Inside each track roller of a tracked carrier that weighs 4.9 t loaded, a fixed axle carries two bearings of 30 mm bore, which lie 20 to 40 mm either side of the roller's middle and must slide on. An M16 bolt, tightened with 120 N m, runs through the axle and clamps it between two collars, whose seats stop its ends 52.5 mm from the middle and surround it with a 30.06 mm bore; the collars bear on beam walls with their middles 62 mm out. On a kerb one roller takes 24 kN, possibly all on one rim 42 mm from the middle, with bumps on top; 1000 axles are needed a year.

The kerb load decides the material. With the walls as simple supports, the nearer one takes 24 x (62 + 42) / 124 = 20.1 kN. At the bearing's middle, 32 mm away, the axle bends with 644 N m. A 30 mm sleeve with a 17 mm bore has a section modulus of about 2370 mm³, so it bears 271 MPa in bending. The bolt clamps it with about 120 / (0.2 x 0.016) = 37.5 kN, which on 479 mm² adds 78 MPa. A bump that doubles the load brings the sum to about 620. That is too much for plain carbon steel, so I take 42CrMo4 bar, quenched and tempered, with a yield of 750 MPa.

The shape is a plain turned sleeve 105 mm long. Its bore of 17 mm clears the M16 bolt. Its outside is 29.98 mm, so the inner rings slide on by hand and the collars fit over the ends. There are no shoulders or grooves to raise the stress, because the collars locate the bearings. Chamfers of 0.8 mm lead the rings on.

The part in build123d (millimetres):

```python
"""Roller axle."""

from functools import cache
from build123d import *

BIG_BEARING = (30, 62, 20, 37.5)
AXLE_PLAY = 0.02
BEAM_HALF = 65
BEAM_T = 6
BEAM_IN = BEAM_HALF - BEAM_T
COLLAR_FLANGE, ROLLER_SHIM = (58, 5), (45, 55, 1.5)  # the welded beam's width strays by 1; packs of shims are made up to let a roller set slide in with 0.2
ROLLER_AXLE = (17, BEAM_IN - ROLLER_SHIM[2] - COLLAR_FLANGE[1])


def shape(*points, mode=Mode.ADD):
    turn = sum(a[0] * b[1] - b[0] * a[1] for a, b in zip(points, points[1:] + points[:1]))
    Polygon(*(points if turn > 0 else points[::-1]), align=None, mode=mode)


def turned(*points):
    """Revolves a half section (r, z) about z."""
    with BuildSketch(Plane.XZ, mode=Mode.PRIVATE) as half:
        shape(*points)
    revolve(half.sketch, Axis.Z)


def doubled(*points):
    """A half section that is the same at both ends, from the points of its upper end."""
    return (*points, *((r, -z) for r, z in points[::-1]))


def axle(bore, half, bearing):
    """A sleeve that slides through both inner rings."""
    seat = (bearing[0] - AXLE_PLAY) / 2
    with BuildPart() as sleeve:
        turned(*doubled((bore / 2, half), (seat - 0.8, half), (seat, half - 0.8)))
    return sleeve.part


@cache
def make_roller_axle():
    return axle(*ROLLER_AXLE, BIG_BEARING)


result = make_roller_axle()
```
